- Job: the body of a fanless 27 kg servo motor. It holds the stator, sheds its heat and joins two end brackets 236 mm apart.
- Datum: motor axis and front end; angles run from the horizontal on the right, seen from the rear, toward the top.
- Stator: steel, 158.25 mm diameter, 130 mm long, rear end at 175 mm. Hold it against 54 N m at up to 105 °C.
- Bracket registers: 157.9 mm front, 155.9 mm rear, 8 mm long, with O-rings.
- Each end: four M8 screws on a 180 mm circle from 30 degrees, entering up to 20.5 mm; a 4 mm dowel at 60 degrees, entering 6 mm.
- On top: connector box, 49 x 58.5 mm, axis at 212 mm and 35 mm behind its front edge, four M3 screws 31.75 mm apart with 6.3 mm collars, which end 1.5 mm below the gasket's seat; a 27.9 mm lead bush on its axis; M4 earth screw inside it. Also two M8 eyebolts and an M6 earth screw.
- Room: 180 mm square, 14 mm clear round mounting screws at (±70.7, ±70.7).
- Coolant splash. 4,000 a year.

Nearly everything here is constant along the axis, so I extrude it in 6063-T6 and machine only the interfaces. The barrel is 168 mm outside, which keeps 16 mm from the mounting screws' centres. Fifteen fins, 2.2 mm thick, fill each of three sides out to 176 mm. The fourth side is a flat deck 108 mm wide for the box and eyebolts.

The extruded bore of 154.5 mm is bored to 158 mm for the stator and 156 mm behind it, leaving a shoulder at 175 mm. The 0.25 mm interference shrinks by 0.0018 mm a kelvin; from 20 to 105 °C that costs 0.15 mm, so the stator stays gripped without screws.

On each finned side, two channels are filled solid to 85 mm from the axis, because the M8 threads fall there. Under the box the deck is milled 0.5 mm down, as a flat, bare face for gasket and earthing. Four 6.5 mm counterbores, 1.5 mm deep, locate the collars. The rest of the outside is painted, except the end faces and the outer earth point.

The model, in build123d:

```python
"""Frame. z = 0 is its front end, Y is up, and +X is on the right, seen from the rear.

Names that end in _AT or _END, and all places along the deck, count from the motor's mounting face, 19 mm ahead of z = 0. Places across the deck count toward -X.
"""

import math
from build123d import *

DRAFT = 1.5
GASKET_GAP = 1.5
PITCH = {2: 0.4, 2.5: 0.45, 3: 0.5, 4: 0.7, 6: 1, 8: 1.25}
RUN_OUT = 1.6  # pitches by which a tap drill goes further than its thread
LOCK_WASHERS = {4: (4.3, 8, 0.5), 6: (6.4, 11, 0.7)}  # DIN 6798 A, under the earth screws: bore, outside, thickness
TIE_CIRCLE, TIE_ANGLE, TIE_SCREW, TIE_LENGTH = 180, 30, 8, 30  # four screws hold each bracket to the frame
TIE_BORE_DEPTH = 11.5
TIE_WASHER = (14.8, 2)
DOWEL_D = 4
DOWEL_HOLE = 7.5
DOWEL_ANGLE = 60
DOWEL_PRESS = 0.02
FRAME_AT, FRAME_L = 19, 236
FRAME_END = FRAME_AT + FRAME_L
FRAME_W, BARREL_D, DECK_W = 176, 168, 108
FIN_OFFSETS, FIN_T = (6.5, 13, 20.5, 28, 36, 44, 52), 2.2
FIN_SIDES = (0, 180, 270)
TIE_RAIL_TOP = 85  # the two channels over each screw are filled to here
FLUTE_PITCH, FLUTE_D, FLANK_FLUTES, SHOULDER_FLUTES = 1.5, 0.9, 14, 10
DECK_GROOVES, DECK_GROOVE_W, DECK_GROOVE_DEPTH = 63, 4, 1.5
EXTRUDED_BORE, REAR_BORE, SEAT_RELIEF = 154.5, 156, 3
LEAD_HOLE = 28
EYE_SCREW = 8
EYE_LENGTH = 15
RAIL_X = 44
EYES = ((-RAIL_X, 111, 17), (RAIL_X, 167, 0))  # across, along, turned
BOND_AT = 207
BOND_SCREW = 6
BOND_LENGTH = 10
EARTH_X = -12
EARTH_AT = 204.5
EARTH_SCREW = 4
LUG_T = 1
LAND_DEPTH, LAND_MARGIN, LAND_CORNER = 0.5, 1, 6  # the top is milled flat and left bare under the connector box
SHEET, SHEETS, STACK_AT = 0.5, 260, 64
STACK = SHEET * SHEETS
STACK_END = STACK_AT + STACK
STATOR_D = 158
BOX_AT = 231
BOX_W = 49
BOX_FRONT = 35
BOX_H = 27
BOX_COLLAR, BOX_PILOT, BOX_PLAY = 6.3, 1.5, 0.2  # the collar round each box screw stands in a counterbore: it pilots and earths the box and sets the gasket's squeeze
POWER = dict(thread=34.9, flange=41.3, holes=31.75, body=31.5, cutout=32.5)  # MS3102A22-22P
SHELL_FLANGE_T = 2.5
SHELL_SCREW = 3
POWER_LENGTH = 40
BOX_WASHER = (6.2, 0.8)  # DIN 127 B


def polar(radius, angle):
    return radius * math.cos(math.radians(angle)), radius * math.sin(math.radians(angle))


def lean(height, angle=DRAFT):
    """How far a line at this angle moves sideways over this length; here, the depth of a drill's point."""
    return height * math.tan(math.radians(angle))


def ring_of(circle, count, first):
    return [polar(circle / 2, first + k * 360 / count) for k in range(count)]


def square_of(side):
    return [(sx * side / 2, sy * side / 2) for sx, sy in ((1, 1), (-1, 1), (-1, -1), (1, -1))]


def thread_depth(size, engaged):
    """Depth of a blind thread for a screw that goes in so far."""
    return engaged + 1.5 * PITCH[size]


def outline(corners, plane=Plane.XY):
    """A face through corners (u, v) or (u, v, radius)."""
    with BuildSketch(plane) as face:
        with BuildLine():
            Polyline([c[:2] for c in corners], close=True)
        make_face()
        for u, v, *radius in corners:
            if radius:
                fillet(face.vertices().sort_by_distance((u, v, 0))[0], radius[0])
    return face.sketch


def section(corners):
    """Half a section of a round piece, through corners (r, z) or (r, z, radius)."""
    return outline(corners, Plane.XZ)


def drilled(diameter, depth, mouth=0.0):
    """A blind hole from z = 0 down, with its lead-in and the drill's point."""
    r = diameter / 2
    lead = [(r + mouth, 0), (r, -mouth)] if mouth else [(r, 0)]
    with BuildPart() as hole:
        revolve(section([(0, 0), *lead, (r, -depth), (0, -depth - lean(r, 20))]), Axis.Z)
    return hole.part


def tapped(size, depth):
    """A blind tapped hole from z = 0 down; the tap drill goes further."""
    core, floor = (size - PITCH[size]) / 2, depth + RUN_OUT * PITCH[size]
    with BuildPart() as hole:
        revolve(section([(0, 0), (size / 2, 0), (size / 2, -depth), (core, -depth), (core, -floor), (0, -floor - lean(core, 20))]), Axis.Z)
    return hole.part


TIES = ring_of(TIE_CIRCLE, 4, TIE_ANGLE)
DOWEL = polar(TIE_CIRCLE / 2, DOWEL_ANGLE)
DECK = FRAME_W / 2
LAND = DECK - LAND_DEPTH
FLIP = Rot(180, 0, 0)
DOWN = (Align.CENTER, Align.CENTER, Align.MAX)
STATOR_SEAT = STACK_END - FRAME_AT
RING_LEAD = (0.8, 2.2)  # across and along: each mouth is wider than its O-ring
FRAME_BORE = [(STATOR_D / 2 + RING_LEAD[0], 0), (STATOR_D / 2, RING_LEAD[1]), (STATOR_D / 2, STATOR_SEAT - SEAT_RELIEF), (STATOR_D / 2 + 0.5, STATOR_SEAT - 1), (STATOR_D / 2 + 0.5, STATOR_SEAT),
              (REAR_BORE / 2, STATOR_SEAT), (REAR_BORE / 2, FRAME_L - RING_LEAD[1]), (REAR_BORE / 2 + RING_LEAD[0], FRAME_L)]
TIE_DEPTH = thread_depth(TIE_SCREW, TIE_LENGTH - TIE_WASHER[1] - (FRAME_AT - TIE_BORE_DEPTH))
SHELL_SEAT = LAND + GASKET_GAP + BOX_H
LAND_W, LAND_AT = BOX_W + 2 * LAND_MARGIN, BOX_AT - BOX_FRONT - LAND_MARGIN
BOX_SCREWS = [(x, BOX_AT + y) for x, y in square_of(POWER["holes"])]
BOX_DEPTH = thread_depth(SHELL_SCREW, POWER_LENGTH - (SHELL_SEAT + SHELL_FLANGE_T + BOX_WASHER[1] - LAND))
BOX_SEAT, BOX_SEAT_MOUTH = BOX_COLLAR + BOX_PLAY, BOX_COLLAR + BOX_PLAY + 0.6
DECK_THREADS = [  # size, depth, across, along
    *((EYE_SCREW, thread_depth(EYE_SCREW, EYE_LENGTH), x, y) for x, y, _ in EYES),
    (BOND_SCREW, thread_depth(BOND_SCREW, BOND_LENGTH - LUG_T - LOCK_WASHERS[BOND_SCREW][2]), -RAIL_X, BOND_AT),
]


def frame_section():
    fins = [0, *FIN_OFFSETS, *(-offset for offset in FIN_OFFSETS)]
    flute_step = math.degrees(FLUTE_PITCH / (BARREL_D / 2))
    with BuildSketch() as profile:
        Circle(BARREL_D / 2)
        with Locations((0, DECK / 2)):
            RectangleRounded(DECK_W, DECK, 1)
        for side in FIN_SIDES:
            with Locations(Rot(0, 0, side)):
                with Locations([(DECK / 2, offset) for offset in fins]):
                    SlotOverall(DECK, FIN_T)
                with Locations((0, FIN_OFFSETS[-3])):
                    Rectangle(TIE_RAIL_TOP, FIN_OFFSETS[-1] - FIN_OFFSETS[-3], align=Align.MIN)
        with Locations((-DECK_GROOVES / 2, DECK), (DECK_GROOVES / 2, DECK)):
            RectangleRounded(DECK_GROOVE_W, 2 * DECK_GROOVE_DEPTH, 1, mode=Mode.SUBTRACT)
        with Locations([(side * DECK_W / 2, DECK - 2.5 - k * FLUTE_PITCH) for side in (-1, 1) for k in range(FLANK_FLUTES)]):
            Circle(FLUTE_D / 2, mode=Mode.SUBTRACT)
        with Locations([polar(BARREL_D / 2, corner + (k - (SHOULDER_FLUTES - 1) / 2) * flute_step) for corner in (44.6, 135.4, 225, 315) for k in range(SHOULDER_FLUTES)]):
            Circle(FLUTE_D / 2, mode=Mode.SUBTRACT)
        Circle(EXTRUDED_BORE / 2, mode=Mode.SUBTRACT)
    return profile.sketch


def on_deck(across, along, height=DECK):
    """A place on the frame's top, with z up."""
    return Pos(-across, height, along - FRAME_AT) * Rot(-90, 0, 0)


with BuildPart() as frame:
    extrude(frame_section(), FRAME_L)
    revolve(section([(0, 0), *FRAME_BORE, (0, FRAME_L)]), Axis.Z, mode=Mode.SUBTRACT)
    for z, turn in ((0, FLIP), (FRAME_L, Rot())):
        with Locations([Pos(x, y, z) * turn for x, y in TIES]):
            add(tapped(TIE_SCREW, TIE_DEPTH), mode=Mode.SUBTRACT)
        with Locations(Pos(*DOWEL, z) * turn):
            add(drilled(DOWEL_D - DOWEL_PRESS, DOWEL_HOLE, 0.3), mode=Mode.SUBTRACT)
    for size, depth, across, along in DECK_THREADS:
        with Locations(on_deck(across, along)):
            add(tapped(size, depth), mode=Mode.SUBTRACT)
    # the land under the box runs out at the rear end
    with BuildSketch(on_deck(0, FRAME_END, LAND)):
        RectangleRounded(LAND_W, 2 * (FRAME_END - LAND_AT), LAND_CORNER)
    extrude(amount=2 * LAND_DEPTH, mode=Mode.SUBTRACT)
    with Locations([on_deck(across, along, LAND) for across, along in BOX_SCREWS]):
        Cone(0, BOX_SEAT_MOUTH / 2, BOX_SEAT_MOUTH / 2, align=DOWN, mode=Mode.SUBTRACT)
        Cylinder(BOX_SEAT / 2, BOX_PILOT, align=DOWN, mode=Mode.SUBTRACT)
        add(tapped(SHELL_SCREW, BOX_DEPTH), mode=Mode.SUBTRACT)
    with Locations(on_deck(EARTH_X, EARTH_AT, LAND)):
        Hole(EARTH_SCREW / 2, 20)
    with Locations(on_deck(0, BOX_AT, LAND)):
        CounterSinkHole(LEAD_HOLE / 2, LEAD_HOLE / 2 + 1, 20, 90)

result = frame.part
```
